We bolt cross beams to the side of a hollow aluminium rail on a spraying drone, and the M8 bolts would squeeze the rail flat. Please design what keeps its walls apart.

The rail is 30 mm wide outside. Its inner wall is 2.5 mm thick, with an 8.5 mm hole for the bolt. The outer wall may be opened up to 12.5 mm. At most joints a flat flange covers that opening; at the tail the bolt's own 13 mm head does. The clamped part must touch rail and support together.

Allow 10 kN of bolt tension. The inside of the rail is closed but may be damp. There are 20 in each aircraft, 60,000 a year.

A plain tube round the bolt does this, standing on the inner wall and ending flush with the outer face: 30 − 2.5 = 27.5 mm long.

The outside is 12 mm, which passes the opening and still lies wholly under the 13 mm bolt head at the tail. A 1.5 mm wall leaves a 9 mm bore, 1 mm more than the bolt. Its section is 49.5 mm², so 10 kN makes 202 MPa, below the yield of 6061-T6.

Aluminium matches the rail, so damp starts no galvanic corrosion between them. At 60,000 a year the part should need no machining beyond a square cut. It is sawn from drawn tube and tumbled to take off the burrs, which would otherwise hold the joint open.

CAD program (CadQuery, mm):

```python
"""Crush sleeve."""

import cadquery as cq

RAIL_W = 30
RAIL_WEB = 2.5
SLEEVE_D, SLEEVE_WALL, SLEEVE_L = 12, 1.5, RAIL_W - RAIL_WEB

d = SLEEVE_D
wall = SLEEVE_WALL
length = SLEEVE_L

result = cq.Workplane("XY").circle(d / 2).circle(d / 2 - wall).extrude(length)
```
